A halogen lamp shines down into the drying chamber of a moisture analyzer. This part is the chamber's floor, and keeps the light off the plastic underneath.
- Datum: the weighing axis, y rearward. At the part's level the plastic well is 156 mm wide and runs from y −66 to 63, with round corners and a front wall bowed forward to about 510 mm radius.
- It lies on four bosses at x ±70, y ±45, bored for 2.9 mm screws, and on two pegs at x ±30, 4 mm above the plastic.
- A fixed tube 19.2 across rises through it at the axis.
- An M3 earth screw sits at x 68, y 18.
- A loose tray of 1.1 N stands on it.
- Spilt liquid must run off its edge into the well.
- Chamber at up to 199 °C; wiped with water and ethanol.
- 3,000 a year.

The part sees heat, light and wet cloths but hardly any load, so a flat stainless sheet of 0.6 mm does. It is laser-cut, and polishing takes off the burr, which matters where people wipe.

The outline follows the well, 153 mm wide and 126 long, and leaves about 1.7 mm at the walls. Spills run down through that gap, and the sheet can grow without pushing on the plastic. At a screw, 83 mm from the middle, it grows 17e-6 × 83 × 180 = 0.25 mm; a 3.4 mm hole round a 2.9 mm screw gives 0.25, and the bosses move outward a little as they warm.

The middle hole is 19.8 mm, 0.3 clear of the tube all round. The earth screw gets its own 3.4 mm hole, since screws in plastic bosses earth nothing.

The part in FreeCAD (millimetres):

```python
"""Floor sheet. The weighing axis stands at x = 0, y = PAN_Y; the underside lies at z = 0."""

import FreeCAD as App
import Part
from FreeCAD import Vector

CLEAR_D = 3.4
PAN_Y = 172
WELL = (79, 105, 236, 8, 510)
FLOOR_SCREWS = [(x, PAN_Y + y) for y in (-45, 45) for x in (-70, 70)]
FLOOR_EARTH = (68, 190)
POST_HOLE = 19.8
SHEET = 0.6


def plan(outline, height, inset=0):
    """A plate with a bowed front and round corners."""
    half, front, rear, corner, bow = outline
    s = Part.makeBox(2 * (half - inset), 400, height,
                     Vector(inset - half, rear - inset - 400, 0))
    s = s.common(Part.makeCylinder(bow - inset, height, Vector(0, front + bow, 0)))
    corners = [e for e in s.Edges if e.BoundBox.ZLength > height / 2]
    return s.makeFillet(corner - inset, corners)


holes = [Part.makeCylinder(CLEAR_D / 2, SHEET, Vector(x, y, 0))
         for x, y in FLOOR_SCREWS + [FLOOR_EARTH]]
holes.append(Part.makeCylinder(POST_HOLE / 2, SHEET, Vector(0, PAN_Y, 0)))

result = plan(WELL, SHEET, 2.5).cut(holes)
Part.show(result)
```
